Each of a drone's four arms ends in a motor, and this plate joins the two. Take the motor's axis as datum, with x outward along the arm.

The motor stands on top. It has four M3 threads on a 25 mm circle, at 45 degrees to the arm, and its shaft end and 7 mm clip stand out below its face. The screws come from underneath. The plate rests on two clamps, 7 mm long and 34 wide, centred at x = ±25.5. M2.5 bolts pass through at y = ±14. The arm's tube lies 4 mm below the plate.

The motor lifts with 24 N and twists with 0.5 N m. Its three leads cross the plate's inner edge over a rubber edging, 21 mm wide, made for 2 mm panels. If the arm touches a structure, the plate should take the knock before the 48.5 mm motor does. We build 1,200 a year.

The plate is a short beam between the clamps. With 24 N in the middle of 51 mm it sees at most 306 N mm. The edging wants a 2 mm panel. In phenolic laminate, with 42 mm of width left beside the holes, that gives 11 MPa, which is low. The laminate also insulates, which suits the leads that cross it. Routing makes everything in one pass.

The strip is 35 mm wide and swells to a 52 mm disc under the motor. The disc gives back the width that the screw holes take. A 10 mm hole in the middle clears the shaft and its clip.

Outwards the plate runs on as an open loop, 2.8 mm wide, to x = 40.5. That is 16 mm beyond the motor, so head-on the loop meets a wall before the motor does. From the side the disc does this. A 46 mm disc would hold the screws as well, but the motor would stand out by 1.3 mm and take the knock itself. At 52 mm the disc's rim lies 1.75 mm outside the motor. The inner edge, at x = -30, is straight for the edging.

The model, in CadQuery:

```python
"""Motor plate."""

import math
import cadquery as cq

CLEAR = {1.6: 1.8, 2: 2.2, 2.5: 2.7, 3: 3.2}
CAGE_T, CAGE_X, CAGE_Y, CAGE_W, CAGE_NOSE = 2, 25.5, 14, 35, 40.5
CAGE_BOLTS = [(x, y) for x in (-CAGE_X, CAGE_X) for y in (-CAGE_Y, CAGE_Y)]
CAGE_BACK = -CAGE_X - 4.5
MOTOR_SCREWS = [(12.5 * math.cos(math.radians(a)), 12.5 * math.sin(math.radians(a))) for a in range(45, 360, 90)]  # four M3 on the usual 25 circle


def outline(*corners):
    """A polygon; a corner's third number is its radius."""
    body = cq.Workplane("XY").polyline([(x, y) for x, y, r in corners]).close().extrude(CAGE_T)
    for x, y, r in corners:
        body = body.edges(cq.selectors.NearestToPointSelector((x, y, CAGE_T / 2))).fillet(r)
    return body


def cage_blank():
    """The strip with the guard loop at its outer end, and the clamps' bolt holes."""
    half, back, bar = CAGE_W / 2, CAGE_BACK, 2.8
    strip = outline((back, -half, 3), (CAGE_NOSE - 4.5, -half, 2.5), (CAGE_NOSE, -6, 12), (CAGE_NOSE, 6, 12), (CAGE_NOSE - 4.5, half, 2.5), (back, half, 3))
    window = outline((-back, bar - half, 1.6), (CAGE_NOSE - 6.3, bar - half, 1.6), (CAGE_NOSE - bar, -5.5, 9), (CAGE_NOSE - bar, 5.5, 9), (CAGE_NOSE - 6.3, half - bar, 1.6), (-back, half - bar, 1.6))
    return (
        strip.cut(window)
        .faces(">Z").workplane(origin=(0, 0, 0))
        .pushPoints(CAGE_BOLTS).hole(CLEAR[2.5])
    )


plate = (
    cage_blank()
    .union(cq.Workplane("XY").circle(26).extrude(CAGE_T))  # its rim lies 1.75 outside the motor, and takes a knock from the side
    .edges("|Z")
    .filter(lambda e: abs(math.hypot(e.Center().x, e.Center().y) - 26) < 0.01 and abs(abs(e.Center().y) - CAGE_W / 2) < 0.01)
    .fillet(6)
    .faces(">Z").workplane(origin=(0, 0, 0))
    .hole(10)
    .faces(">Z").workplane(origin=(0, 0, 0))
    .pushPoints(MOTOR_SCREWS).hole(CLEAR[3])
)

result = plate
```
